Design the guide rail of a recliner actuator. Datum: its rear end, on the lead screw's axis.

The rail starts inside a gear box, whose front face is at 24 mm. A plastic carriage, 64 mm long, slides on the outside with its middle between 71 and 275 mm. Its nut, 18.6 mm across, runs inside on the axis, and webs 11 mm wide in total join the two from below. The screw's tip ends at 315.5 mm, in a cap on the rail's front end.

A circuit board, 26.4 mm wide and 1.2 mm thick, lies above the nut with its upper face 17.5 mm over the axis. It slides in from the rear, and its parts hang down to 9.9 mm. Parts at both ends are held by two 3.5 mm forming screws, 11 mm to each side and 8 mm below the axis.

The chair's links carry the weight and keep the carriage level; the rail sees about 40 N of drag. The standard 12 mm test finger must not get in past its tapered tip. 200,000 a year.

Everything asked for is constant along the length, so one extruded section does it all, sawn to 317 mm and anodised as a running surface. That length leaves 10 mm between the carriage's last position and the rail's end.

The board sets the width: 26.4 mm, 0.4 mm of play and two 1.6 mm walls make 30 mm. The height runs from 12 mm below the axis, where the nut clears the floor by 1.1 mm, to 21 mm above it, for a total of 33 mm. Ledges under the roof form 1.6 mm grooves for the board.

The slot below is 11.6 mm wide. It gives the webs 0.3 mm a side and stops the 12 mm test finger at its full width, though not its tapered tip or a child's finger. It also makes the section soft in torsion, which is acceptable only because the links keep the carriage level.

Two open ports of 2.8 mm in the lower corners take the forming screws at both ends, with no drilling or tapping.

The model, in OpenSCAD:

```openscad
// Rail.

$fn = 96;
eps = 0.01;

RAIL_W = 30;
RAIL_BOTTOM = -12;
RAIL_TOP = 21;
RAIL_CORNER = 1.5;
RAIL_X = 86;
RAIL_END = 403;
RAIL_WALL = 1.6;
RAIL_SLOT = 11.6;
RAIL_SCREWS = [[-11, -8], [11, -8]];
RAIL_PORT_D = 2.8;
BOARD_W = 26.4;
BOARD_T = 1.2;
BOARD_Z = 17.5;

function xy(p) = [p[0], p[1]];
function toward(p, q) = (xy(q) - xy(p)) / norm(xy(q) - xy(p));

// A closed outline through [u, v]; [u, v, r] rounds that right-angled corner.
function outline(points) = let (n = len(points)) [
    for (i = [0 : n - 1])
        let (
            p = points[i],
            r = len(p) == 3 ? p[2] : 0,
            a = toward(p, points[(i + n - 1) % n]),
            b = toward(p, points[(i + 1) % n])
        )
        for (k = [0 : r > 0 ? $fn / 4 : 0])
            let (t = 360 * k / $fn)
            xy(p) + r * (a * (1 - sin(t)) + b * (1 - cos(t)))
];

// The same points on the other side, in reverse order.
function other(points) = [
    for (i = [len(points) - 1 : -1 : 0])
        [for (j = [0 : len(points[i]) - 1]) j == 0 ? -points[i][j] : points[i][j]]
];

module rail_section() {
    inner = RAIL_W / 2 - RAIL_WALL;
    roof = RAIL_TOP - RAIL_WALL;
    floor_z = RAIL_BOTTOM + RAIL_WALL;
    slot = RAIL_SLOT / 2;
    ledge = BOARD_W / 2 - 1.7;
    y = RAIL_SCREWS[1][0];
    z = RAIL_SCREWS[1][1];
    high = BOARD_Z + 0.2;
    low = BOARD_Z - BOARD_T - 0.2;
    port = RAIL_PORT_D / 2 + 1.3;

    half = [
        [slot, RAIL_BOTTOM, 0.4],
        [RAIL_W / 2, RAIL_BOTTOM, RAIL_CORNER],
        [RAIL_W / 2, RAIL_TOP, RAIL_CORNER]
    ];
    inside = [
        [ledge, roof, 0.4],
        [ledge, high, 0.4],
        [inner, high],
        [inner, low],
        [ledge, low, 0.4],
        [ledge, low - 1.4, 0.4],
        [inner, low - 1.4, 0.4],
        [inner, z + port, 0.4],
        [y - port, z + port, port],
        [y - port, floor_z, 0.4],
        [slot, floor_z, 0.4]
    ];

    difference() {
        polygon(outline(concat(half, other(half), other(inside), inside)));
        // open screw ports
        for (i = [0, 1])
            translate(RAIL_SCREWS[i]) rotate([60, 120][i]) {
                circle(d = RAIL_PORT_D);
                translate([0, -RAIL_PORT_D / 4])
                    square([port + 1, RAIL_PORT_D / 2]);
            }
    }
}

rotate([90, 0, 90])
    linear_extrude(RAIL_END - RAIL_X)
        rail_section();
```
